Keeps a pair of thrust bearings in their housing and carries a rubber bumper. One per slide, 1,000 a year, in a greased interior.

Distances run from the housing's face, or from the screw's axis:
- Outer rings are 19 mm across and stand 1.5 mm proud, or as little as 1.0 mm. They must always be clamped, against 0.5 kN of thrust.
- Housing threads: four M2.5 on a 26 mm circle, 55° above and below horizontal.
- The screw's 11.5 mm collar passes through.
- Bumper seat 5 mm from the housing, struck with 2.4 kN in a crash; 16 mm spigot, 2.2 mm long, with a 16.9 mm barb that needs a 1.2 mm lip.
- The carriage's end caps pass on both sides, 11.3 mm from the axis. Its block comes within 7 mm of the housing.
- The channel's floor lies 15 mm below the axis, with a central trough 16 mm wide and 1 mm deeper.

If the plate touched the housing, a narrow bearing pair would stay loose. So it stands 0.7 mm clear, and still has 0.2 mm left when the rings are 0.5 mm short.

C45 flat bar is milled and then blackened. A 19.05 mm recess, 0.8 mm deep, centres on the proud ring. It is cut in one set-up with the clamping face, so that the two are square. Four M2.5 screws at 0.2 N m give about 1.6 kN, three times the thrust.

The outline is 21.6 mm wide, 0.5 mm clear of each cap, and 30.6 mm high to reach round the screws. Its corners are cut by 4.3 mm, which lets the lower edge dip into the trough. Behind the 16 mm mouth the bore widens to 17 mm, and that leaves the 1.2 mm lip for the barb.

The part in FreeCAD (millimetres):

```python
"""Bearing retainer. Along z from the housing's face. It is centred on the outer ring that stands out of the housing, and clamps both."""

import math
import FreeCAD as App
import Part
from FreeCAD import Vector

CLEAR = {2.5: 2.9, 3: 3.4, 5: 5.5}  # clearance holes
LEAD_IN = 0.3


def on_circle(d, angles, z):
    """Points (x, z) on a circle about an axis at height z."""
    return [(d / 2 * math.cos(math.radians(a)), z + d / 2 * math.sin(math.radians(a))) for a in angles]


AXIS_Z = 21
REAR_T = 15
SEAT_D, SHOULDER_T, SHOULDER_D = 19, 4.5, 17  # H7 for two 719/8 bearings
CATCH_D, CATCH_T = 16, 1.2  # the lip behind which a bumper snaps
BEARING_W = 6
PAIR_Y0 = SHOULDER_T - REAR_T
PAIR_Y1 = PAIR_Y0 + 2 * BEARING_W
RETAINER_X, RETAINER_Z, RETAINER_CUT = 10.8, 15.3, 4.3  # half width, half height and corner: it passes between the return caps
RETAINER_BORE = SEAT_D + 0.05
RETAINER_Y = 5
RETAINER_GAP = 0.7  # it stands clear of the housing, so that it still clamps a pair that is 0.5 under its width
RETAINER_SCREWS = on_circle(26, (55, 125, 235, 305), AXIS_Z)  # M2.5 button heads, at 0.2 N m: 1.6 kN on the outer rings
UP = Vector(0, 0, 1)
DOWN = Vector(0, 0, -1)


def mirrored(half):
    """A closed outline from its right half."""
    return [*half, *[(-x, z) for x, z in reversed(half)]]


def bored(point, way, *steps):
    """A stepped bore from a point, along the given way, from (diameter, depth), with a lead-in."""
    r = steps[0][0] / 2
    lead_in = Part.makeCone(r + LEAD_IN, r, LEAD_IN, point, way)
    cylinders, z = [], LEAD_IN
    for d, depth in steps:
        cylinders.append(Part.makeCylinder(d / 2, depth - z, point + way * z, way))
        z = depth
    return lead_in.multiFuse(cylinders)


RETAINER_OUTLINE = mirrored([(RETAINER_X - RETAINER_CUT, -RETAINER_Z), (RETAINER_X, RETAINER_CUT - RETAINER_Z), (RETAINER_X, RETAINER_Z - RETAINER_CUT), (RETAINER_X - RETAINER_CUT, RETAINER_Z)])

points = [Vector(x, y, RETAINER_GAP) for x, y in RETAINER_OUTLINE]
retainer = Part.Face(Part.makePolygon([*points, points[0]])).extrude(Vector(0, 0, RETAINER_Y - RETAINER_GAP))
retainer = retainer.cut(bored(Vector(0, 0, RETAINER_GAP), UP, (RETAINER_BORE, PAIR_Y1 - RETAINER_GAP), (SHOULDER_D, RETAINER_Y - CATCH_T - RETAINER_GAP)))
retainer = retainer.cut(bored(Vector(0, 0, RETAINER_Y), DOWN, (CATCH_D, RETAINER_Y)))
for x, z in RETAINER_SCREWS:
    retainer = retainer.cut(Part.makeCylinder(CLEAR[2.5] / 2, RETAINER_Y + 1, Vector(x, z - AXIS_Z, 0)))

result = retainer.removeSplitter()
Part.show(result)
```
